Behind the slotted face of a door chain's track, a sprung plate must shut the hole by which the chain's slider gets out. Please design that plate. Datum: the axis of the button that carries it; heights are below the track's front face.

The hole is 11 mm across, centred 17 mm from the datum, with the slot running on beyond it. The slider's foot, 10.5 mm across, comes along the slot toward the hole and lies between 1.75 and 3.35 mm deep. It may be pushed with 50 N.

The button's 4.44 mm stem ends 2.1 mm deep, where the plate's front rests. A 3 mm tail goes on through the plate. Pressing sinks both by 2.5 mm; the door is 7.5 mm deep. The track is 18.8 mm wide inside and has to keep the plate from turning. Away from the hole, a screw seat begins 20.7 mm from the datum. It's damp there. Make 100,000 a year.

A flat strip does this job, so it is pierced and blanked in one stroke from 1.6 mm stainless 304.

Its end is a half circle whose tip lies 22.5 mm from the button, exactly at the far rim of the hole (17 + 5.5). The whole hole is shut, and the foot meets the tip before any of it is over the opening. With its front 2.1 mm deep, the strip covers 1.25 mm of the foot's thickness. Pressed, it lies 1.25 mm below the foot.

The strip is 18 mm wide, so 0.4 mm is free on each side in the track. The round end starts 13.5 mm from the button, so turning stops at 0.4 / 13.5 rad, or 1.7°. The 12 mm tail stays 8.7 mm clear of the screw seat.

The 3.1 mm hole is nearly twice the thickness, comfortable for a punch, and leaves the stem a shoulder to bear on.

CAD program (FreeCAD, mm):

```python
"""Catch. Its round end shuts the entry hole; it runs between the track's rims, which keep it from turning. The origin is the rivet hole, at the plate's back, which rests 3.7 mm below the track's front face; z points toward that face, and the entry hole lies toward -y."""

import FreeCAD as App
import Part
from FreeCAD import Vector

SHEET = 1.6
ENTRY_D = 11
BUTTON_AT = 34.5
ENTRY_AT = 51.5
CATCH_W, CATCH_TAIL, CATCH_R = 18, 12, 2
RIVET_HOLE = 3.1

nose = ENTRY_AT - BUTTON_AT + ENTRY_D / 2 - CATCH_W / 2
left = Vector(-CATCH_W / 2, -nose, 0)
right = Vector(CATCH_W / 2, -nose, 0)
arc = Part.Arc(left, Vector(0, -nose - CATCH_W / 2, 0), right).toShape()
sides = Part.makePolygon([
    right,
    Vector(CATCH_W / 2, CATCH_TAIL, 0),
    Vector(-CATCH_W / 2, CATCH_TAIL, 0),
    left,
])
catch = Part.Face(Part.Wire([arc] + sides.Edges)).extrude(Vector(0, 0, SHEET))

corners = [
    e for e in catch.Edges
    if e.BoundBox.ZLength > SHEET / 2 and e.BoundBox.Center.y > CATCH_TAIL - 0.01
]
catch = catch.makeFillet(CATCH_R, corners)
catch = catch.cut(Part.makeCylinder(RIVET_HOLE / 2, SHEET + 2, Vector(0, 0, -1)))

result = catch
Part.show(result)
```
